A robot joint's housing is closed by a round lid that must come off for service, and this part holds it down. Heights count from the housing's end face, which is 148 mm across outside and has four M3 threads on a 139 mm circle. The lid rests on that face with a rim 133.4 mm across and 1.2 mm high; above the rim it is 125.7 mm across and rises to 6 mm. The screws are M3 × 8 cap screws and nothing may stand above the lid or outside the housing. The joint works among people and weld spatter, the lid's own O-ring, round its spigot in the housing's mouth, does the sealing, and each arm has two such joints, so 400 are needed a year.

The lid must be held down by its rim, without screw holes through its sealed area. A ring round it does both. Four screws 98 mm apart press hardest close to themselves, but the O-ring seals on the housing's bore and needs no even pressure. I turn it from 6061 tube, which wastes less than bar.

It is 148 mm outside and 126 mm inside, so it follows the housing and clears the lid by 0.15 mm. Underneath, a rebate 133.6 mm across takes the lid's rim, and the ring overlaps that rim by 3.7 mm.

The ring must press on the lid, not on the housing. Its outer foot therefore ends 0.15 mm above the housing's face. The screws pull 2.8 mm outside the rim, though, so the ring tips outward as they tighten. At 0.5 N m, some 0.8 kN each, its outer edge drops about 0.08 mm, and all the screws' force goes into the rim. At the 1.2 N m that an M3 of class 8.8 can bear, the edge would land on the housing and take part of it, so the screws are tightened to 0.5 N m.

Four counterbores, 6.5 mm across and 3.2 mm deep, sink the M3 heads 0.2 mm below the top. That leaves 2.65 mm of metal under each head and about 5 mm of screw in the housing. Outer edges are chamfered for hands, and the ring is painted on its top and outside only. Bore and rebate stay bare: some 0.06 mm of paint on both ring and lid would fill the 0.1 mm round the lid's rim.

The part in OpenSCAD (millimetres):

```openscad
// Shoulder lid ring. Holds the lid down by its rim. The housing's end face is at z = 182, and +z points out of the housing.

$fn = 96;
eps = 0.01;

clear = 3.4;
counterbore = 6.5;  // for the lids' cap screws

d = 148;
length = 188;
ring_w = 11;
ring_h = 6;
lid_pcd = 139;
lid_m = 3;
mouth = 131;
end = length - ring_h;  // housing's end, under the lid ring

diagonal = [45, 135, 225, 315];

lid_rim = 1.2;
ring_gap = 0.15;  // under the lid ring, so that it always bears on the lid's rim

inner = d / 2 - ring_w;
rebate = mouth / 2 + 1.3;
lid_seat = length - lid_m - 0.2;

// Plain holes down from the ring's top, on the lid's bolt circle.
module drill(d, depth) {
    for (a = diagonal)
        rotate([0, 0, a])
            translate([lid_pcd / 2, 0, length - depth])
                cylinder(d = d, h = depth + eps);
}

// Radius and height of the turned ring.
module lid_ring_profile() {
    polygon([
        [rebate, end + ring_gap],
        [d / 2 - 0.3, end + ring_gap],
        [d / 2, end + ring_gap + 0.3],
        [d / 2, length - 0.4],
        [d / 2 - 0.4, length],
        [inner + 0.3, length],
        [inner, length - 0.3],
        [inner, end + lid_rim],
        [rebate, end + lid_rim]
    ]);
}

difference() {
    rotate_extrude($fn = 360) lid_ring_profile();
    drill(clear, ring_h);
    drill(counterbore, length - lid_seat);
}
```
